- Fixed upper half of a rubber-sprung camera mount under a drone; 120 a year.
- Datum: the camera's vertical axis, y toward the tail.
- It hangs on four M3 posts at (±22.5, 0) and (±22.5, 45), screwed from below.
- Four rubber balls snap into 6.5 mm holes in 1.5 mm sheet, at (±27, ±16). The camera hangs from them.
- A motor 30 mm across, which moves with the camera, stands up through the plate on the axis and must not touch it.
- The whole mount comes out through a hatch from x = −38 to 38 and y = −27 to 53.
- A hard landing makes the 0.29 kg camera unit pull with 24 N.

With 6 N on each ball, strength hardly matters. The balls set the thickness, so the plate is laser-cut from 1.52 mm 6061-T6, tumbled to take the sharp edges off the rubber's holes, and anodised.

The outline is the smallest simple one round all eight holes: 68 × 73 mm, from y = −23 to 50. That passes the hatch with at least 3 mm to spare. The 7 mm corners at the front are concentric with the balls' holes and leave 3.7 mm of metal round them.

A 35 mm hole lets the motor swing 2.5 mm any way before it touches. It still leaves 3.3 mm to the nearest screw holes, which are 3.4 mm. Between the rear screws a 30 × 18 mm slot removes metal that carries nothing.

The part in build123d (millimetres):

```python
"""Damper top plate."""

from build123d import *

THIN = 1.52
M3_CLEAR = 3.4
BOARD_SQUARE = 45
DAMPER_NECK = 6.5
DAMPER_EAR = 7
DAMPERS = [(x, y) for x in (-27, 27) for y in (-16, 16)]
MOUNT_SCREWS = [(x, y) for x in (-BOARD_SQUARE / 2, BOARD_SQUARE / 2) for y in (0, BOARD_SQUARE)]
CASE_D = 30
CUT = Mode.SUBTRACT

front, back = DAMPERS[0][1] - DAMPER_EAR, MOUNT_SCREWS[-1][1] + 5
with BuildPart() as plate:
    with BuildSketch():
        with Locations((0, (front + back) / 2)):
            RectangleRounded(2 * (DAMPERS[-1][0] + DAMPER_EAR), back - front, DAMPER_EAR)
        Circle(CASE_D / 2 + 2.5, mode=CUT)
        with Locations((0, 34)):
            SlotOverall(30, 18, mode=CUT)
        with Locations(*DAMPERS):
            Circle(DAMPER_NECK / 2, mode=CUT)
        with Locations(*MOUNT_SCREWS):
            Circle(M3_CLEAR / 2, mode=CUT)
    extrude(amount=THIN)

result = plate.part
```
